Side cover of a robot forearm, over a motor bay and the wrist's gears. Datum: wrist bend axis and the joint face; lengths run back from the axis, heights from the forearm's centre line.

- Joint face on the forearm: from 56 mm ahead of the axis to 423 mm behind, 112 mm high at the wrist.
- M4 threads: at 71, 181 and 295 mm, height ±51; at 413 mm, height ±33; two more on a 52 mm radius, ±35° ahead.
- Ø4 dowels: 155 mm (+51.5) and 245 mm (−51.5).
- The ring gear, of 41 mm radius, rises 31 mm above the joint, and its screw heads, up to 24 mm from the axis, rise 37 mm. Its pinion's block, at 55 to 140 mm, rises 35 mm with its screw heads. A spur wheel at 158 to 168 mm rises 38 mm.
- Round the axis, a bearing's retainer of 44 mm radius rises 13.5 mm with its screw heads.
- An oil bulkhead, 88 mm high, crosses at 174 to 183 mm and also rises 37 mm.
- A 6 mm hose leaves the dry bay 323 mm back.
- The front holds oil, with a fill port needed. Sealed by liquid silicone. 1,500 a year.

The cover carries no drive load, but it must stay flat and oil-tight. A356 in a metal mould gives dense, repeatable walls at this volume, and the joint is milled.

- The crown stands 44 mm above the joint and is 4.5 mm thick, so its inside lies 39.5 mm up. That leaves 1.4 mm over the spur wheel, whose rear edge lies just under the start of the rear slope. Over the ring gear's screw heads 2.5 mm stays free at the axis, and 1.2 mm where the crown begins to fall toward the nose. It slopes down toward the rear, where the content is lower.
- The rim is 11 mm wide at the wrist, enough for the screws. Their heads sit in pockets open to the side, with metal left behind each pocket so the oil room stays closed; the rear two sit in plain counterbores.
- An inner rib is milled to a saddle over the bulkhead.
- The joint face seats metal to metal. The silicone lies in a rebate 2.5 mm wide and 1 mm deep, so screw force does not squeeze it out.
- A Ø12 hole takes the hose's grommet, and an M10 × 1 port serves the oil.

CAD program (build123d, mm):

```python
"""Thick cheek cover.

x runs forward along the forearm's centre line, with the wrist's bend axis at x = 835, and z is the height.
The joint face lies at y = -63, and the cover rises from it toward -Y.
"""

import functools
import math
from collections import namedtuple
from build123d import *

Flat = namedtuple("Flat", "name way level rise beyond", defaults=(None,))
Pocket = namedtuple("Pocket", "name way level corners rise island", defaults=(None,))
Bore = namedtuple("Bore", "name way level spot d depth rise fit", defaults=(0, False))
Holes = namedtuple("Holes", "name way level spots d depth kind sink pitch", defaults=("drill", None, None))
Saddle = namedtuple("Saddle", "name way level start end half radius rise")
Groove = namedtuple("Groove", "name way level corners width")
Rebate = namedtuple("Rebate", "name way level corners rise")
Gland = namedtuple("Gland", "name way level spot bore")
WAYS = {"+X": (1, 0, 0), "-X": (-1, 0, 0), "+Y": (0, 1, 0), "-Y": (0, -1, 0), "+Z": (0, 0, 1), "-Z": (0, 0, -1)}


def polar(radius, *angles, about=(0, 0)):
    return [(about[0] + radius * math.cos(math.radians(a)), about[1] + radius * math.sin(math.radians(a))) for a in angles]


def oblong(u0, u1, v0, v1, radius=0):
    return [(u0, v0, radius), (u1, v0, radius), (u1, v1, radius), (u0, v1, radius)]


def both_sides(half):
    """An outline from its half at positive v, mirrored about v = 0."""
    return [(u, -v, *rest) for u, v, *rest in half] + list(reversed(half))


def grid(us, vs):
    return [(u, v) for u in us for v in vs]


def inset(corners, by):
    """The outline moved inward all round."""
    points = [Vector(c[0], c[1]) for c in corners]
    hand = math.copysign(1, sum(a.cross(b).Z for a, b in zip(points, points[1:] + points[:1])))
    moved = []
    for k, here in enumerate(points):
        a, b = (here - points[k - 1]).normalized(), (points[(k + 1) % len(points)] - here).normalized()
        there = here + Vector(-a.Y - b.Y, a.X + b.X) * (hand * by / (1 + a.dot(b)))
        moved.append((there.X, there.Y, corners[k][2] and max(corners[k][2] - math.copysign(1, hand * a.cross(b).Z) * by, 0.5)))
    return moved


def port(name, way, level, spot, depth, rise):
    """Thread and spot face for a collared plug DIN 908 M10 x 1."""
    return Holes(name, way, level, [spot], 10, depth, "tap", (16, rise), 1)


FOREARM = 835
AXIS = (0, 0)
WRIST_CENTRE = (FOREARM, 0)
PITCH = {3: 0.5, 4: 0.7, 5: 0.8, 6: 1, 8: 1.25, 10: 1.5, 12: 1.75, 16: 2, 20: 2.5}
CLEAR = {3: 3.4, 4: 4.5, 5: 5.5, 6: 6.6, 8: 9, 10: 11, 12: 13.5, 16: 18}
SINK = {4: 8, 5: 9.5, 6: 11, 8: 15, 10: 18, 12: 20}
LEAD_IN = 0.6
STOCK = 3
DRAFT = 2.5
CORD = 2
GROOVE = 1.6
CHEEK_R = 56
THICK_SEAM, SLIM_SEAM, CHEEK_OUTER, CHEEK_ROOM = -63, 88, 107, 45
BULKHEAD_Y, BULKHEAD_Z, BULKHEAD_R, SEAL_RIB = 100, 44, 10, (648, 664)
SEAL_REBATE = (2.5, 1)
THICK_COVER_TAPS = Holes("thick cover screws", "-Y", THICK_SEAM, grid((422,), (-33, 33)) + grid((540, 654, 764), (-51, 51)) + polar(52, -35, 35, about=WRIST_CENTRE), 4, 10, "tap")
COVER_PINS = THICK_COVER_PINS, SLIM_COVER_PINS = [
    Holes("cover dowels", "-Y", THICK_SEAM, [(680, 51.5), (590, -51.5)], 4, 7, "ream"), Holes("cover dowels", "+Y", SLIM_SEAM, [(680, -51.5), (770, 51.5)], 4, 7, "ream")]
THICK_COVER_PLAN = both_sides([(412, 41, 14), (520, CHEEK_R, 200), (FOREARM + CHEEK_R, CHEEK_R, CHEEK_R - 3)])
THICK_COVER_ROOM = both_sides([(432, 32, 14), (520, CHEEK_ROOM, 200), (FOREARM + CHEEK_ROOM, CHEEK_ROOM, CHEEK_ROOM - 1)])
THICK_CROWN = [(400, 74, 0), (540, 82, 200), (650, CHEEK_OUTER, 200), (850, CHEEK_OUTER, 100), (910, CHEEK_OUTER - 9, 0)]
HOSE_OUTLET = Holes("hose outlet", "-Y", -79, [(512, 18)], 12, 8, sink=(20, 5))
WRIST_PLUGS = [port("wrist oil port", way, sign * (CHEEK_OUTER - 3.5), (688, sign * 30), 9.5, 4) for way, sign in (("-Y", -1), ("+Y", 1))]  # one in this cover and one in the opposite cover: the forearm rolls to turn one up to fill, and the other down to drain
THICK_COVER_HOLES = Holes("cover screws", "-Y", THICK_SEAM - 6, THICK_COVER_TAPS.spots[:-2], CLEAR[4], 7, sink=(SINK[4], 12))
THICK_NOSE_HOLES = Holes("nose screws", "-Y", THICK_SEAM - 19, THICK_COVER_TAPS.spots[-2:], CLEAR[4], 20)  # their pockets end above the bearing's retainer
POCKET_D, POCKET_SHIFT, POCKET_WALL = 14, 2.5, 4.5


def scallops(holes, rise):
    """Pockets for the screws along a cover's rim, open to the side."""
    spots = [tuple(Vector(x, z) + Vector(max(x - FOREARM, 0), z).normalized() * POCKET_SHIFT)[:2] for x, z in holes.spots if x > 500]
    return Holes("screw pockets", holes.way, holes.level, spots, POCKET_D, 0, sink=(POCKET_D, rise))


def cover_joint(way, room, dowels):
    """What is cut on a cover's joint side, in one set-up."""
    seam, outward, (width, depth) = dowels.level, -WAYS[way][1], SEAL_REBATE
    return [Flat("joint face", way, seam, STOCK), Saddle("bulkhead saddle", way, outward * BULKHEAD_Y, *SEAL_RIB, BULKHEAD_Z, BULKHEAD_R, BULKHEAD_Y - abs(seam)),
            Rebate("sealant rebate", way, seam + outward * depth, inset(room, -width), depth), dowels._replace(way=way)]


THICK_POCKETS = [scallops(THICK_COVER_HOLES, 40), scallops(THICK_NOSE_HOLES, 26)]
THICK_COVER_CUTS = [*cover_joint("+Y", THICK_COVER_ROOM, THICK_COVER_PINS), *THICK_POCKETS, THICK_COVER_HOLES, THICK_NOSE_HOLES, HOSE_OUTLET, WRIST_PLUGS[0]]


def point(way, level, spot=AXIS):
    coordinates = list(spot[:2])
    coordinates.insert("XYZ".index(way[1]), level)
    return Vector(*coordinates)


def seat(way, level, spot=AXIS):
    """A place on a face, its z pointing out of the face."""
    return Plane(point(way, level, spot), x_dir=(0, 1, 0) if way[1] == "X" else (1, 0, 0), z_dir=WAYS[way]).location


def seats(holes, lift=0):
    return [seat(holes.way, holes.level, spot) * Pos(0, 0, lift) for spot in holes.spots]


def blend(before, corner, after, radius):
    """Start, middle and end of the arc that rounds a corner."""
    a, b = (before - corner).normalized(), (after - corner).normalized()
    half = math.radians(a.get_angle(b)) / 2
    leg = radius / math.tan(half)
    return corner + a * leg, corner + (a + b).normalized() * (radius / math.sin(half) - radius), corner + b * leg


def joined(arcs):
    """A face inside arcs (three points) and sharp corners (one point), joined by straight lines."""
    edges = []
    for arc, following in zip(arcs, arcs[1:] + arcs[:1]):
        if len(arc) == 3:
            edges.append(Edge.make_three_point_arc(*arc))
        if (following[0] - arc[-1]).length > 1e-6:
            edges.append(Edge.make_line(arc[-1], following[0]))
    return Face(Wire(edges))


def outline(corners, way="+Z", level=0):
    """A sketch through corners (u, v, radius), facing the given way."""
    points = [point(way, level, c) for c in corners]
    face = joined([blend(points[k - 1], p, points[(k + 1) % len(points)], c[2]) if c[2:] and c[2] else (p,) for k, (p, c) in enumerate(zip(points, corners))])
    return face if face.normal_at().dot(Vector(WAYS[way])) > 0 else outline(corners[::-1], way, level)


def drafted(sketch, height, edge=0, draft=DRAFT):
    """A boss that rises from a sketch with draft, its far edge rounded."""
    with BuildPart(mode=Mode.PRIVATE) as boss:
        extrude(sketch, height, taper=draft)
        if edge:
            fillet(boss.faces().sort_by(Axis((0, 0, 0), sketch.normal_at()))[-1].edges(), edge)
    return boss.part


def section(profile):
    """Half the section of a round piece, from points (diameter, z) or (diameter, z, chamfer)."""
    points = [Vector(p[0] / 2, 0, p[1]) for p in profile]
    corners = []
    for k, here in enumerate(points):
        neighbours = (points[k - 1], points[(k + 1) % len(points)])
        corners += [(here + (n - here).normalized() * profile[k][2],) for n in neighbours] if profile[k][2:] else [(here,)]
    return joined(corners)


def spun(profile, place=Location()):
    return Solid.revolve(section(profile), 360, Axis.Z).moved(place)


def rounded(corners, place=Location()):
    """A body of revolution from corners (radius, z, fillet)."""
    return Solid.revolve(outline(corners, "-Y"), 360, Axis.Z).moved(place)


def drill_size(holes):
    """Diameter and depth of the drill that opens a hole."""
    if holes.kind == "tap":
        pitch = holes.pitch or PITCH[holes.d]
        return round(holes.d - pitch + 0.01, 1), holes.depth + 3 * pitch
    return (round(holes.d - 0.2, 1), holes.depth + 1) if holes.kind == "ream" else (holes.d, holes.depth)


def cutters(cut):
    """What a machined feature takes away."""
    if isinstance(cut, Flat):
        return [Solid.extrude(outline(oblong(-1000, 1000, cut.beyond or -1000, 1000), cut.way, cut.level), Vector(WAYS[cut.way]) * (cut.rise + 1))]
    if isinstance(cut, Pocket):
        room = Solid.extrude(outline(cut.corners, cut.way, cut.level), Vector(WAYS[cut.way]) * (cut.rise + 1))
        return [room - Solid.extrude(outline(cut.island, cut.way, cut.level), Vector(WAYS[cut.way]) * (cut.rise + 1)) if cut.island else room]
    if isinstance(cut, Groove):
        return cutters(Pocket(cut.name, cut.way, cut.level, inset(cut.corners, -5), cut.width - 1, cut.corners))
    if isinstance(cut, Rebate):
        return cutters(Pocket(*cut))
    if isinstance(cut, Gland):
        return [spun(groove(cut.bore, 0, -1), seat(cut.way, cut.level, cut.spot))]
    if isinstance(cut, Saddle):
        mouth = cut.level + WAYS[cut.way][1] * (cut.rise + cut.radius)
        return [Solid.extrude(outline(oblong(cut.level, mouth, -cut.half, cut.half, cut.radius), "+X", cut.start - 1), (cut.end - cut.start + 2, 0, 0))]
    if isinstance(cut, Bore):
        mouth = [(cut.d, -LEAD_IN), (cut.d + 2 * LEAD_IN, 0), (0, 0)] if cut.fit else [(cut.d, cut.rise + 1), (0, cut.rise + 1)]
        return [spun([(0, -cut.depth), (cut.d, -cut.depth), *mouth], seat(cut.way, cut.level, cut.spot))]
    if not cut.depth:
        return [Solid.make_cylinder(cut.sink[0] / 2, cut.sink[1] + 1).moved(place) for place in seats(cut)]
    drill, depth = drill_size(cut)
    profile = [(0, -depth - drill / 2 * math.tan(math.radians(20))), (drill, -depth)]
    if cut.kind != "drill":
        profile += [(drill, -cut.depth), (cut.d, -cut.depth)]
    profile += [(cut.d, 0), (cut.sink[0], 0), (cut.sink[0], cut.sink[1] + 1), (0, cut.sink[1] + 1)] if cut.sink else [(cut.d, 0.5), (0, 0.5)]
    return [spun(profile, place) for place in seats(cut)]


def machine(cuts):
    """Cuts the listed faces, bores and holes into the part that is being built."""
    for cut in cuts:
        if not isinstance(cut, Holes):
            add(cutters(cut), mode=Mode.SUBTRACT, clean=False)
    if holes := [tool for cut in cuts if isinstance(cut, Holes) for tool in cutters(cut)]:
        add(holes, mode=Mode.SUBTRACT)


def border(faces):
    edges = [e for f in faces for e in f.edges()]
    return [e for e in edges if sum(e.is_same(other) for other in edges) == 1]


def crest(part, way):
    """The edges round the faces that look the given way."""
    return border(f for f in part.faces() if f.normal_at().dot(Vector(WAYS[way])) > 0.6)


def crowned(plan, crown, way, level, sink, edge):
    """A drafted body on a cheek, under the cover's crown line."""
    sign = WAYS[way][1]
    with BuildPart(mode=Mode.PRIVATE) as body:
        extrude(outline(plan, way, level), 56, taper=1.5)
        extrude(outline([(x, sign * (y - sink), r) for x, y, r in crown] + [(crown[-1][0], 0, 0), (crown[0][0], 0, 0)], "+Z", -70), 140, mode=Mode.INTERSECT)
        fillet(crest(body.part, way), edge)
    return body.part


def cover_room(plan, crown, level, plug, pockets):
    """The inside of a cheek cover, less the rib for the bulkhead's saddle and the bosses for the oil plug and behind the screw pockets."""
    way, inward, top = plug.way, {"+Y": "-Y", "-Y": "+Y"}[plug.way], math.copysign(CHEEK_OUTER, level)
    rib = drafted(outline(oblong(*SEAL_RIB, -CHEEK_R, CHEEK_R), inward, top), 50, 0, 1.5)
    opening = drafted(outline(oblong(SEAL_RIB[0] - 20, SEAL_RIB[1] + 20, 1.5 - BULKHEAD_Z, BULKHEAD_Z - 1.5, 12), way, level), BULKHEAD_Y - 2 - abs(level), 8, 1.5)
    boss = rounded([(0, 0, 0), (11, 0, 0), (10, 10.5, 2), (0, 10.5, 0)], seat(inward, top, *plug.spots))
    backs, r = [], POCKET_D / 2 + POCKET_WALL
    for holes in pockets:
        height = abs(top - holes.level) + POCKET_WALL - 0.5
        backs += [rounded([(0, 0, 0), (r + 0.03 * height, 0, 0), (r, height, 1), (0, height, 0)], seat(inward, top, spot)) for spot in holes.spots if not SEAL_RIB[0] < spot[0] < SEAL_RIB[1]]
    return crowned(plan, crown, way, level, 4.5, 2) - [rib - opening, boss, *backs]


@functools.cache
def thick_cheek_cover_body():
    return crowned(THICK_COVER_PLAN, THICK_CROWN, "-Y", THICK_SEAM + 1.5, 0, 8) - cover_room(THICK_COVER_ROOM, THICK_CROWN, THICK_SEAM + 2, WRIST_PLUGS[0], THICK_POCKETS)


def groove(bore, level, way):
    """The section of a face groove for an O-ring, from its inner edge outward."""
    return [(bore - 0.7, level), (bore - 0.7, level + way * GROOVE), (bore + 2 * CORD + 0.7, level + way * GROOVE), (bore + 2 * CORD + 0.7, level)]


with BuildPart() as cover:
    add(thick_cheek_cover_body())
    machine(THICK_COVER_CUTS)

result = cover.part
```
